To suit racks of different depth, a switch rail has a sliding rear member, 40,000 a year for left and right rails, which also fixes it to the rear post. At the shortest setting, x runs rearward from the rail's front end, y up from mid-unit, z outward from the rail's outer face. The member slides 190 mm rearward on 7 mm shoulders at x 367.5, 385.5, 436 and 454, y 0, under 10 mm heads that reach z 5.15. The rail ends at x 466; its top edge curls over, leaving room to y 21 and z 7.45. The post's rear face is at x 568.5, its inner edge at z 1.65, its depth 25 mm; holes are at z 9.2, y 0 and ±15.875, for M6. The middle one takes a pin with a 2.8 mm tail. Two M4 clinch nuts (shank 5.4 mm, body 7.9 × 2 mm) face outward. The switch's side is at z −3.35. Loads: 75 N down, 250 N sideways.

Sideways load governs, because a flat slotted 2 mm plate has a second moment of only 23 mm⁴. Both long edges are folded outward into hems 11 mm wide and 7.2 mm deep, which raise it to 687 mm⁴ and fit the rail's curl. They stay open on a 1.6 mm inside radius, which cold-forming S355 takes, and end in a round relief. If they ended at x 463, just behind the slot, 105 mm of flat plate would be left before the post's rear face, and might yield from about 180 N, 70 N short of the sideways load. So they run on to x 530, 13.5 mm ahead of the post's front face. That leaves 38 mm of flat plate, which yields from about 180 × 105 / 38 = 500 N, above the 250 N.

The slot is 190 + 86.5 + 7 = 283.5 mm long, so its ends are the stops, and 7.15 mm wide for a close run.

Behind the rail's end, in the 19.5 mm between the hems, two seats pressed 2.3 mm inward at x 476.5 and 500 sink the nuts just below the outer face. A 2 mm step then takes the neck inside the post, and the ear turns outward with two 9.2 × 7 mm slots, the pin's hole and two 4 mm holes. Symmetry about y 0 lets one progressive die serve both sides. The piece is zinc plated.

The model, in CadQuery:

```python
"""Extension. Slide and rear bracket in one sheet, the same for either hand."""

from math import cos, radians, sin
import cadquery as cq

HEIGHT = 43.6
RACK_PITCH = 15.875
EAR_TIP, EAR_HOLE_Z, EAR_CORNER = 16, 9.2, 2
EAR_SLOT = (9.2, 7)  # passes M5, M6 and 10-32 rack screws
EAR_HOLE = 4
RAIL_T = 0.8
RAIL_LENGTH = 466
HOLE_END = 12
HOLE_PITCH = 18
PAIR_PITCH = 68.5
PAD_HEIGHT = 1.5
PLATE_T, PLATE_BEND, FLARE_BLEND = 2, 1.6, 3
STEP, STEP_ANGLE = PLATE_T, 30  # brings the neck flush with the rail's outer face, clear of the post
EXTENSION_X, EXTENSION_WIDTH, REAR_STEP_X, REAR_EAR_X = 163, 41.5, 540, 570.5
HEM_FLARE, REAR_FLARE = 538, (546, 560)
SLOT_PLAY, TRAVEL = 0.15, 190
HEM_END, HEM_WIDTH, HEM_CORNER, HEM_RELIEF = 530, 11, 3, 2.2  # the hems stop just ahead of the post, to leave little flat plate
HEM_BEND = PLATE_BEND
SEAT_XS, SEAT_TOP = (476.5, 500), (12, 10)  # in a row between the hems
SEAT_HEIGHT, SEAT_CORNER, SEAT_BLENDS, SEAT_WALL = RAIL_T + PAD_HEIGHT, 4.5, (1, 2), 0.2
RIVET_PLAY = 0.1
SHIM_T = 0.3
WAVE_HEIGHT = 0.35
SHOULDER = (7, PLATE_T + SHIM_T + WAVE_HEIGHT)
PIN_TAIL = 2.8
NUT_SHANK = (5.4, 0.9)  # the sheet flows into its undercut
PIN_HOLE = PIN_TAIL + RIVET_PLAY
SLOT_WIDTH = SHOULDER[0] + SLOT_PLAY
FRONT_HOLES = [HOLE_END + pair + hole for pair in (0, PAIR_PITCH) for hole in (0, HOLE_PITCH)]
RIVET_XS = [RAIL_LENGTH - x for x in reversed(FRONT_HOLES)]
SEATS = [(x, 0) for x in SEAT_XS]
SLOT_ENDS = (RIVET_XS[0] - TRAVEL - SHOULDER[0] / 2, RIVET_XS[-1] + SHOULDER[0] / 2)  # the two stops
HEM_RADIUS = HEM_BEND + PLATE_T
HEM_ROOT = EXTENSION_WIDTH / 2 - HEM_RADIUS
HEM_FOLDS = [(180, HEM_BEND), HEM_WIDTH - HEM_RADIUS]
STEP_ARCS = 2 * PLATE_BEND + PLATE_T
STEP_RUN = (STEP - STEP_ARCS * (1 - cos(radians(STEP_ANGLE)))) / sin(radians(STEP_ANGLE))
STEP_LENGTH = STEP_ARCS * sin(radians(STEP_ANGLE)) + STEP_RUN * cos(radians(STEP_ANGLE))
EAR_BEND = PLATE_BEND + PLATE_T
REAR_EDGE = [
    (HEM_END, HEM_ROOT), (HEM_END + HEM_RELIEF, HEM_ROOT - HEM_RELIEF), (HEM_FLARE, EXTENSION_WIDTH / 2),
    (REAR_FLARE[0], EXTENSION_WIDTH / 2), (REAR_FLARE[1], HEIGHT / 2), (REAR_EAR_X, HEIGHT / 2),
]


def bracket_folds(start, step_x, ear_x):
    """From a plate's free end: the tail, the step inward, the neck, and the ear turned outward."""
    step = [(-STEP_ANGLE, PLATE_BEND), STEP_RUN, (STEP_ANGLE, PLATE_BEND)]
    neck = abs(ear_x - step_x) - STEP_LENGTH - EAR_BEND
    return [abs(step_x - start), *step, neck, (90, PLATE_BEND), EAR_TIP + STEP - EAR_BEND]


def section(workplane, start, heading, folds, thickness):
    """The section of a folded sheet, from where its middle line starts and the way it heads."""
    # The middle line's start, then the middle and end of each fold
    stations = [(*start, heading)]
    for fold in folds:
        angle, bend = fold if isinstance(fold, tuple) else (0, 0)
        if angle:
            chord = 2 * (bend + thickness / 2) * sin(radians(abs(angle) / 4))
        else:
            chord = fold / 2
        for _ in range(2):
            x, y, way = stations[-1]
            along = radians(way + angle / 4)
            stations.append((x + chord * cos(along), y + chord * sin(along), way + angle / 2))
    left, right = (
        [(x - side * sin(radians(way)), y + side * cos(radians(way))) for x, y, way in stations]
        for side in (thickness / 2, -thickness / 2)
    )
    # Out along one side and back along the other
    outline = workplane.moveTo(*left[0])
    for points, order in ((left, folds), (right[::-1], folds[::-1])):
        if points is not left:
            outline = outline.lineTo(*points[0])
        for fold, middle, end in zip(order, points[1::2], points[2::2]):
            if isinstance(fold, tuple):
                outline = outline.threePointArc(middle, end)
            else:
                outline = outline.lineTo(*end)
    return outline.close()


def seat_die(z, places, top, corner, grow, height, blend):
    """Flat-topped dies pointing down, whose 45 degree walls start at z."""
    return (
        cq.Workplane("XY", origin=(0, 0, z - height))
        .pushPoints(places)
        .rect(top[0] + 2 * grow, top[1] + 2 * grow)
        .extrude(height + 1)
        .edges("|Z").fillet(corner + grow)
        .faces("<Z").edges().chamfer(height)
        .faces("<Z").edges().fillet(blend)
    )


def blend_roots(sheet, z, radius):
    """Rounds the edges where the seats meet the sheet's face at z."""
    return (
        sheet.edges()
        .filter(lambda e: abs(e.Center().z - z) < 0.01 and any(abs(e.Center().x - x) < SEAT_TOP[0] for x in SEAT_XS))
        .fillet(radius)
    )


extension = section(
    cq.Workplane("XZ", origin=(0, HEIGHT, 0)),
    (EXTENSION_X, PLATE_T / 2), 0, bracket_folds(EXTENSION_X, REAR_STEP_X, REAR_EAR_X), PLATE_T,
).extrude(2 * HEIGHT)

# Two nut seats, pressed inward
inside, outside = SEAT_BLENDS
pads = seat_die(0, SEATS, SEAT_TOP, SEAT_CORNER, SEAT_HEIGHT, SEAT_HEIGHT, outside)
extension = blend_roots(extension.union(pads), 0, inside)
hollows = seat_die(PLATE_T, SEATS, SEAT_TOP, SEAT_CORNER, SEAT_HEIGHT - SEAT_WALL, SEAT_HEIGHT, inside)
extension = blend_roots(extension.cut(hollows), PLATE_T, outside)

# Outline, slot and nut holes
edge = [(EXTENSION_X, HEM_ROOT), *REAR_EDGE]
outline = (
    cq.Workplane("XY", origin=(0, 0, -EAR_TIP))
    .polyline(edge + [(x, -y) for x, y in reversed(edge)])
    .close()
    .extrude(2 * EAR_TIP)
    .edges("|Z")
    .filter(lambda e: HEM_END + 1 < e.Center().x < REAR_EAR_X - 1)
    .fillet(FLARE_BLEND)
)
openings = (
    cq.Workplane("XY", origin=(0, 0, -EAR_TIP))
    .pushPoints([(sum(SLOT_ENDS) / 2, 0)])
    .slot2D(SLOT_ENDS[1] - SLOT_ENDS[0], SLOT_WIDTH)
    .pushPoints(SEATS)
    .circle(NUT_SHANK[0] / 2)
    .extrude(2 * EAR_TIP)
)
extension = extension.intersect(outline).cut(openings)

# Both long edges are hemmed outward, and stiffen the slide against a side load
hem = (
    section(cq.Workplane("YZ", origin=(EXTENSION_X, 0, 0)), (HEM_ROOT, PLATE_T / 2), 0, HEM_FOLDS, PLATE_T)
    .extrude(HEM_END - EXTENSION_X)
    .edges("|Z").edges("<Y")
    .fillet(HEM_CORNER)
)
extension = extension.union(hem).union(hem.mirror("XZ"))

# Ear
extension = extension.edges("|X").edges(">Z").fillet(EAR_CORNER)
# Centred on the ear's middle hole; x runs across the ear, y along the post
ear_face = cq.Plane(origin=(REAR_EAR_X, 0, EAR_HOLE_Z), xDir=(0, 0, -1), normal=(1, 0, 0))
ear_holes = (
    cq.Workplane(ear_face)
    .pushPoints([(0, 0)])
    .circle(PIN_HOLE / 2)
    .pushPoints([(0, -RACK_PITCH / 2), (0, RACK_PITCH / 2)])
    .circle(EAR_HOLE / 2)
    .pushPoints([(0, -RACK_PITCH), (0, RACK_PITCH)])
    .slot2D(*EAR_SLOT)
    .extrude(-PLATE_T)
)
extension = extension.cut(ear_holes)

result = extension
```
